The visible front of a doner robot's column, 981 mm high. x runs right and y rearward from its front right corner, z up from its lower edge.

- It wraps two end plates, whose outline runs from the right side at x −1 along y 1 to x −154, slants back to x −176, y 60, and goes straight rearward. M4 threads at z 5 and 975: left side y 85 and 138, right side y 30.
- The rear cover laps over its left side from y 128.
- A tongue leaves the right side at y 60 to 75 and moves up and down between z 130 and 888.
- A screen box is screwed to the front, M4 at x −137 and −27, z 474.5 and 564.5. Its cable bush, 25 across, sits at x −47, z 499.5.
- Fat, heat and daily wiping; no open joints at the front.
- 150 a year.

Three bends in one sheet make the whole front, so there is no joint to clean. I use 1 mm 304, laser-cut and folded with a 1 mm inside radius. The end plates hold its shape at top and bottom.

The right side stops at y 57, which leaves 3 mm to the tongue. The left side runs back to y 147, so the rear cover laps it by 19 mm and one screw row goes through both.

Six 4.5 mm holes take the cover's screws. The screen box hangs on four M4 nuts pressed into 5.4 mm holes, because 1 mm sheet holds no thread and nobody can reach a loose nut inside. A 27 mm hole clears the cable bush.

CAD program (build123d, mm):

```python
"""Front cover."""

from build123d import *

RIGHT = (1, 0, 0)
LEFT = (-1, 0, 0)
REAR = (0, 1, 0)
UP = (0, 0, 1)
SIDES = (-1, 1)
CLEAR = {3: 3.4, 4: 4.5, 5: 5.5, 6: 6.6}  # ISO 273 clearance holes
CLINCH = {3: 4.2, 4: 5.4, 5: 6.4}  # holes for self-clinching nuts
SKIN = 1.0  # thickness of the sheet
COLUMN_W, COLUMN_D, COLUMN_H, CHAMFER_W, CHAMFER_D = 155, 150, 981, 22, 60
COLUMN_LEFT = -COLUMN_W - CHAMFER_W
SLOT_Y = 57
PLATE_T = 12
COVER_SCREW_Z = (5, COLUMN_H - PLATE_T / 2)
COVER_LEFT_Y = (85, 138)
COVER_RIGHT_Y = 30
BOX_X = -82
BOX_Z = 519.5
BOX_BOLTS = [(i * 55, j * 45, 0) for i in SIDES for j in SIDES]
BOX_PORT, BOX_PORT_D = (35, -20, 0), 20


def at(point, z=UP, x=None):
    """The place with its origin at point and its z axis along z."""
    return Plane(origin=point, x_dir=x or (RIGHT if abs(z[0]) < 0.01 else UP), z_dir=z).location


LOW = (Align.CENTER, Align.CENTER, Align.MIN)


def pegs(points, way, d, length, mode=Mode.ADD):
    with Locations(*[at(p, way) for p in points]):
        Cylinder(d / 2, length, align=LOW, mode=mode)


def holes(points, way, d, depth):
    pegs(points, way, d, depth, Mode.SUBTRACT)


def outline(points, plane=Plane.XY):
    """A polygon; a third number rounds that corner."""
    flat = [tuple(p[:2]) for p in points]
    turn = sum(a[0] * b[1] - b[0] * a[1] for a, b in zip(flat, flat[1:] + flat[:1]))
    with BuildSketch(plane) as sketch:
        Polygon(*(flat if turn > 0 else flat[::-1]), align=None)
        for p in points:
            if len(p) > 2 and p[2]:
                fillet(sketch.vertices().sort_by_distance((p[0], p[1], 0))[0], p[2])
    return sketch.sketch


def strip(points, t, plane=Plane.XY):
    """The section of a folded sheet. The points follow one skin, the metal lies to their left, bends have an inside radius of t."""
    skin = [Vector(*p) for p in points]
    ways = [(b - a).normalized() for a, b in zip(skin, skin[1:])]
    lefts = [Vector(-w.Y, w.X) for w in ways]
    other = [skin[0] + lefts[0] * t, *(p + (m + n) * (t / (1 + m.dot(n))) for p, m, n in zip(skin[1:], lefts, lefts[1:])), skin[-1] + lefts[-1] * t]
    radii = [(0, 0), *((2 * t, t) if a.cross(b).Z > 0 else (t, 2 * t) for a, b in zip(ways, ways[1:])), (0, 0)]
    return outline([(p.X, p.Y, r[0]) for p, r in zip(skin, radii)] + [(p.X, p.Y, r[1]) for p, r in zip(other, radii)][::-1], plane)


with BuildPart() as cover:
    extrude(strip([(COLUMN_LEFT, COLUMN_D - 3), (COLUMN_LEFT, CHAMFER_D), (-COLUMN_W, 0), (0, 0), (0, SLOT_Y)], SKIN), amount=COLUMN_H)
    holes([(COLUMN_LEFT, y, z) for y in COVER_LEFT_Y for z in COVER_SCREW_Z], RIGHT, CLEAR[4], SKIN)
    holes([(0, COVER_RIGHT_Y, z) for z in COVER_SCREW_Z], LEFT, CLEAR[4], SKIN)
    holes([(BOX_X + p[0], 0, BOX_Z + p[1]) for p in BOX_BOLTS], REAR, CLINCH[4], SKIN)
    holes([(BOX_X + BOX_PORT[0], 0, BOX_Z + BOX_PORT[1])], REAR, BOX_PORT_D + 7, SKIN)  # room for the grommet

result = cover.part
```
